- Moving arm of a toy's hand switch; it carries the current.
- Datum: the pivot, and the plane of the lever's underside, z = 0; mm.
- Pivot bush 2.8 across. A coil spring, 4.4 outside, presses the lever down with 13 N round it.
- Live plate below the pivot: its face at z = −0.4, reaching 5.9 down.
- Fixed contact: face at z = 0, 7.1 from the pivot, reached at 22°; the stop is at 26°.
- A ridge 11.2 to 13.2 above the pivot lifts the lever 0.45 between off and on. When off, the lever has 3.44 of width between stop and ridge.
- A plastic knob is pushed on from above, down to 25.5 above the pivot, and must stay on.
- 2.1 A at worst; damp air.
- 20,000 a year.

The lever must touch the live plate and the contact at once, although their faces differ by 0.4 mm. So its tail below the pivot is bent down 10° and ends 5.4 mm out, just on the plate. The spring presses between the two points and gives the contact 13 × 5.4/12.5 = 5.6 N.

Nickel silver resists damp without plating and is stiff enough to work as an arm. It is stamped from 1.2 mm strip. The arm is 3.4 mm wide, to fit the 3.44 mm between stop and ridge, and 31 mm long, which leaves 5.5 mm inside the knob. Two pairs of barbs, 0.1 mm proud on each edge, grip it.

Round the 2.9 mm bore the strip widens to a 5.6 mm eye, which also carries the spring. On top of the ridge this section sees about 53 N mm on 0.65 mm³, or 82 MPa, which is low for this metal.

The part in build123d (millimetres):

```python
"""Switch lever. The pivot is the origin; the tail, at +x, is bent down to the terminal, and barbs at the other end hold the knob."""

from build123d import *

BITE = 0.1  # how far the barbs stand into the knob, each side
LEVER_T, LEVER_W, LEVER_L, LEVER_EYE = 1.2, 3.4, 31, 5.6
TAIL_AT = 3
TAIL_L = 2.2
TAIL_ANGLE = 10
BUSH_D = 2.8
KNOB_AT = 25.5


def hole(x, y, d, z0, z1, lead=0.3):
    """A straight hole from its mouth at z0, with a lead-in."""
    mouth = Plane((x, y, z0), z_dir=(0, 0, z1 - z0))
    add(Solid.make_cylinder(d / 2, abs(z1 - z0), mouth), mode=Mode.SUBTRACT)
    if lead:
        add(Solid.make_cone(d / 2 + lead, d / 2, lead, mouth), mode=Mode.SUBTRACT)


def polar(r, degrees):
    return Vector(r, 0).rotate(Axis.Z, degrees)


def strip(legs, t, r):
    """The side view of a bent strip that starts along +x with its underside on y = 0. legs: (straight length, then degrees up)."""
    at, heading, lower, upper = Vector(0, 0), 0.0, [], []
    for length, bend in legs:
        up, end = polar(1, heading + 90), at + polar(length, heading)
        lower.append(Edge.make_line(at, end))
        upper.append(Edge.make_line(at + up * t, end + up * t))
        at = end
        if bend:
            centre = at + up * (t + r if bend > 0 else -r)
            arcs = [[centre + (at + up * h - centre).rotate(Axis.Z, bend * k / 2) for k in range(3)] for h in (0, t)]
            lower.append(Edge.make_three_point_arc(*arcs[0]))
            upper.append(Edge.make_three_point_arc(*arcs[1]))
            at, heading = arcs[0][-1], heading + bend
    ends = [Edge.make_line((0, 0), (0, t)), Edge.make_line(at, at + polar(t, heading + 90))]
    return Plane.XZ * Face(Wire(lower + upper + ends))


def bent(legs, t, r, y0, y1, x=0.0):
    """The strip as a solid from y0 to y1, starting at x."""
    return Solid.extrude(Pos(x, y0, 0) * strip(legs, t, r), (0, y1 - y0, 0))


BARB_L = 1.2


def barbs(width, at, way):
    """A saw tooth on each edge of a strip that is pushed in along way * x; its steep flank stands at x = at."""
    return [[(at, side * (width / 2 - 0.3)), (at, side * (width / 2 + BITE)), (at + way * BARB_L, side * width / 2), (at + way * BARB_L, side * (width / 2 - 0.3))] for side in (-1, 1)]


LEVER_BORE = BUSH_D + 0.1
LEVER_TAIL = [(TAIL_AT, -TAIL_ANGLE), (TAIL_L, 0)]
LEVER_BARBS = [*barbs(LEVER_W, -KNOB_AT - 1.5, -1), *barbs(LEVER_W, -KNOB_AT - 3.5, -1)]

with BuildPart() as lever:
    with BuildSketch() as arm:
        Rectangle(LEVER_L, LEVER_W, align=(Align.MAX, Align.CENTER))
        chamfer(arm.vertices().group_by(Axis.X)[0], 0.5)
        Circle(LEVER_EYE / 2)
    extrude(amount=LEVER_T)
    for barb in LEVER_BARBS:
        add(Solid.extrude(Face(Wire.make_polygon(barb)), (0, 0, LEVER_T)))
    add(bent(LEVER_TAIL, LEVER_T, LEVER_T, -LEVER_W / 2, LEVER_W / 2))
    hole(0, 0, LEVER_BORE, 0, LEVER_T, 0)

result = lever.part
```
